This part keeps the two halves of an articulated concrete screed together. A 60 mm shaft on the front half runs through a housing on the rear half, which may roll 8° each way about it. The shaft's end face has four M12 threads, 25 mm deep, on a 36 mm circle, and stands 0.4 mm proud of the housing's bronze flange. That flange is 82 mm across, and its mouth is opened to 73 mm. When the rear wheels pull at their peak, the flange pushes outwards on this part with 4.1 kN. It works greased, inside the frame; 120 are needed a year.

A flat disc does the whole job, so it is laser-cut from S355 plate with its holes and needs no turning. But the bronze runs on one of its faces, and mill scale would wear it: that face is ground clean to Ra 1.6 or better, which takes off about 0.1 mm, and stays unpainted.

It is 84 mm across, 1 mm more all round than the bronze flange, so the flange's whole ring from 73 to 82 mm bears on it: 4.1 kN on 1,090 mm² is 3.8 MPa. It clamps hard on the shaft's end, and the 0.4 mm by which the shaft stands proud remains as running play.

The load sits about 21 mm outside the screws and bends the disc like a dish. At the screw circle 59 mm of metal are left between the holes; with 12.7 mm of thickness that gives 54 MPa. The four holes are 13.5 mm, for M12 screws, and the outermost point of each stays within the shaft's end face.

The part in CadQuery (millimetres):

```python
"""Thrust plate. Keeps the roll shaft in its housing."""

import cadquery as cq

T13 = 12.7
CLEAR = {3: 3.4, 4: 4.5, 5: 5.5, 6: 6.6, 8: 9, 10: 11, 12: 13.5, 16: 17.5, 20: 22}
ROLL_BUSH = (70, 55, 82)
THRUST_SCREWS = (36, 4)

result = (
    cq.Workplane("XY")
    .circle((ROLL_BUSH[2] + 2) / 2)
    .extrude(T13)
    .faces(">Z")
    .workplane(origin=(0, 0, T13))
    .polarArray(THRUST_SCREWS[0] / 2, 45, 360, THRUST_SCREWS[1])
    .hole(CLEAR[12])
)
```
